Design the housing on the rear deck of a bomb disposal robot. It covers the radio and carries the stop button, key switch and aerials, where a gloved hand finds them.

Take the deck's top and the middle of the housing as datum, x across the robot.
- Free deck: 224 mm across, between the heads of the deck's own screws; along the robot, from 38 mm in front of the middle to 32 mm behind it.
- Inside: a radio of 132 x 44 x 28 mm, ears included, lying across the deck; its plugs face up, in a row along its front edge. The leads come up from the hull through a 20 mm hole in the deck at x -84, y 0, which must lie inside the seal.
- Deck screws: M4 x 16 from below through 8 mm of deck, at x ±101, y ±26. A flat seal takes 0.8 mm.
- On top: stop button with 40 mm head and key switch with 29 mm head, both for 22.3 mm holes and reaching 47 mm down; two aerials with M12 x 1.5 feet, 144 mm apart; two rubber bushes for 8 mm holes, one near each end.
- IP65, and knocks from doorways.
- 50 a year.

Fifty a year rules out a mould, and the housing gets knocked, so I mill it from one block of 6061-T6. With no seams, the only long joint is the flat one on the deck.

It is 214 × 64 mm outside with 5 mm walls and roof, and its top stands 97 mm above the deck. The switches reach down to 50 mm, which leaves 22 mm above the radio for leads.

The room is cut from below, 91 mm deep. Its corners have a 16 mm radius, which allows a stout cutter at that depth and leaves solid metal for the four M4 threads: 3.2 mm between thread and room. The threads are blind, so water can't follow them in.

Button and key switch stand 52 mm apart, so a glove can hit one without the other. The aerials screw into the roof at x ±72, outside the switches, and the lead holes lie beyond them at x ±88.

The model, in build123d:

```python
"""Radio case."""

import math
from build123d import *

PITCH = {3: 0.5, 4: 0.7, 5: 0.8, 6: 1.0, 8: 1.25, 12: 1.5, 20: 2.5, 22: 1.5}  # M12 and M22 are fine: glands, panel units
GASKET_GAP = 0.8
BOX_HALF = 107
CASE_L = 64
CASE_H = 97
CASE_WALL = 5
CASE_SCREWS = [(x, y) for x in (-101, 101) for y in (-26, 26)]
CASE_LEADS = [(-88, -8), (88, -10)]  # to the mast camera and its lift
AERIAL_X = 72
STOP_X = -24
SWITCH_X = 28
PANEL_HOLE = 22.3


def level(z, up=1):
    """The plane at height z, looking up or down, with x kept."""
    return Plane((0, 0, z), (1, 0, 0), (0, 0, up))


def broken(points):
    """A profile of (radius, z), in which (radius, z, c) is a corner with a chamfer c."""
    out = []
    for k, p in enumerate(points):
        if len(p) == 2:
            out.append(p)
            continue
        for q in (points[k - 1], points[(k + 1) % len(points)]):
            t = p[2] / math.dist(p[:2], q[:2])
            out.append((p[0] + (q[0] - p[0]) * t, p[1] + (q[1] - p[1]) * t))
    return out


def rounded(points):
    """A sketch through (x, y), in which (x, y, r) is a corner with a radius r."""
    marks = []
    for k, p in enumerate(points):
        here = Vector(*p[:2])
        if len(p) == 2:
            marks.append([here])
            continue
        a, b = ((Vector(*q[:2]) - here).normalized() for q in (points[k - 1], points[(k + 1) % len(points)]))
        half = math.radians(a.get_angle(b)) / 2
        marks.append([here + a * (p[2] / math.tan(half)), here + (a + b).normalized() * (p[2] / math.sin(half) - p[2]), here + b * (p[2] / math.tan(half))])
    edges = []
    for mark, after in zip(marks, marks[1:] + marks[:1]):
        if len(mark) == 3:
            edges.append(Edge.make_three_point_arc(*mark))
        if (after[0] - mark[-1]).length > 1e-5:
            edges.append(Edge.make_line(mark[-1], after[0]))
    return Face(Wire(edges))


def oblong(x0, x1, y0, y1, r=0):
    return rounded([(x, y, r) if r else (x, y) for x, y in ((x0, y0), (x1, y0), (x1, y1), (x0, y1))])


def pad(sketch, z0, z1, plane=Plane.XY, mode=Mode.ADD):
    extrude(plane.offset(z0) * sketch, z1 - z0, dir=plane.z_dir, mode=mode)


def pocket(sketch, z0, z1, plane=Plane.XY):
    pad(sketch, z0, z1, plane, Mode.SUBTRACT)


def spun(points):
    return Solid.revolve(Plane.XZ * rounded(broken(points)), 360, Axis.Z)


def holes(plane, points, *steps, sunk=0):
    """Holes down from the plane; each step is (diameter, depth)."""
    profile, top = [(0, 0)], 0
    if sunk:
        top = (sunk - steps[0][0]) / 2
        profile.append((sunk / 2, 0))
    for d, depth in steps:
        profile += [(d / 2, -top), (d / 2, -depth)]
        top = depth
    tool = spun(profile + [(0, -top)])
    add([plane.location * Pos(*p) * tool for p in points], mode=Mode.SUBTRACT)


def tapped(plane, points, size, depth, through=False):
    holes(plane, points, (size, depth), *([] if through else [(size - PITCH[size], depth + 2.5 * PITCH[size])]))


def case_outline():
    return oblong(-BOX_HALF, BOX_HALF, -CASE_L / 2, CASE_L / 2, 4)


def case_room():
    return oblong(CASE_WALL - BOX_HALF, BOX_HALF - CASE_WALL, CASE_WALL - CASE_L / 2, CASE_L / 2 - CASE_WALL, 16)


top = level(CASE_H)
with BuildPart() as case:
    pad(case_outline(), GASKET_GAP, CASE_H)
    pocket(case_room(), 0, CASE_H - CASE_WALL)
    tapped(level(GASKET_GAP, -1), CASE_SCREWS, 4, 10)
    tapped(top, [(-AERIAL_X, 8), (AERIAL_X, 8)], 12, CASE_WALL, through=True)
    holes(top, [(STOP_X, 0), (SWITCH_X, 0)], (PANEL_HOLE, CASE_WALL))
    holes(top, CASE_LEADS, (8, CASE_WALL))

result = case.part
```
